A sheet-metal lid slides 12 mm along a server's case and then lifts off. Pins in its skirts guide it and hold it down.

- Skirt: 0.8 thick, with a 2.3 hole for the pin.
- Case wall: 1.0 thick, 0.2 inside the skirt. Its slot is 3.4 high, and 3.6 wide where it opens upwards.
- Behind the wall: a drive cage, 1.1 from the wall's inner face at one of the pins.
- The pin must also keep the skirt from spreading away from the wall.
- Outside, nothing may stand more than 0.8 beyond the skirt, since the case slides into a bay.
- Load: 34 N across the pin, when a 7 kg server is lifted by its lid and two pins carry it.
- Eight per server, 800,000 a year.

At 800,000 a year the pin is cold-headed from soft C10C steel, which also lets its tail be staked in the skirt.

It is a small spool. The 3 mm neck has 0.2 clearance above and below in the slot. It is 1.4 long: the wall's 1.0, and 0.2 on either side. A head of 5 mm behind the wall overlaps the slot by 0.8 at each edge, so the skirt can't spread.

The head is only 0.5 thick, for the sake of the pin beside the drive cage. It reaches 0.7 behind the wall, or 0.9 when the lid shifts sideways until this skirt touches the wall, which leaves 0.2 even then. A head of 0.8 would reach 1.2 and strike the cage by 0.1.

The 2.3 tail passes through the skirt and is upset to 3.6, 0.3 high. That stays within the 0.8 allowed outside, and spares a countersink in thin sheet.

At 34 N, acting 0.7 from the skirt, the tail sees 34 x 0.7 / (π x 2.3³ / 32) = 20 MPa.

The part in CadQuery (millimetres):

```python
"""Cover pin."""

import cadquery as cq

T = 0.8
PIN_D, PIN_HEAD, PIN_TAIL, PIN_FLARE = 3, 5, 2.3, 3.6
PIN_UPSET = 0.3
COVER_NECK = 1.4


def turned(profile):
    return cq.Workplane("XZ").polyline(profile).close().revolve(360, (0, 0), (0, 1))


def spool_profile(neck, tail):
    return [(0, neck + 0.5), (PIN_HEAD / 2 - 0.3, neck + 0.5), (PIN_HEAD / 2, neck + 0.2), (PIN_HEAD / 2, neck), (PIN_D / 2, neck), (PIN_D / 2, 0), (PIN_TAIL / 2, 0), *tail]


pin = turned(spool_profile(COVER_NECK, [(PIN_TAIL / 2, -T), (PIN_FLARE / 2, -T), (PIN_FLARE / 2, -T - PIN_UPSET), (0, -T - PIN_UPSET)]))

result = pin
```
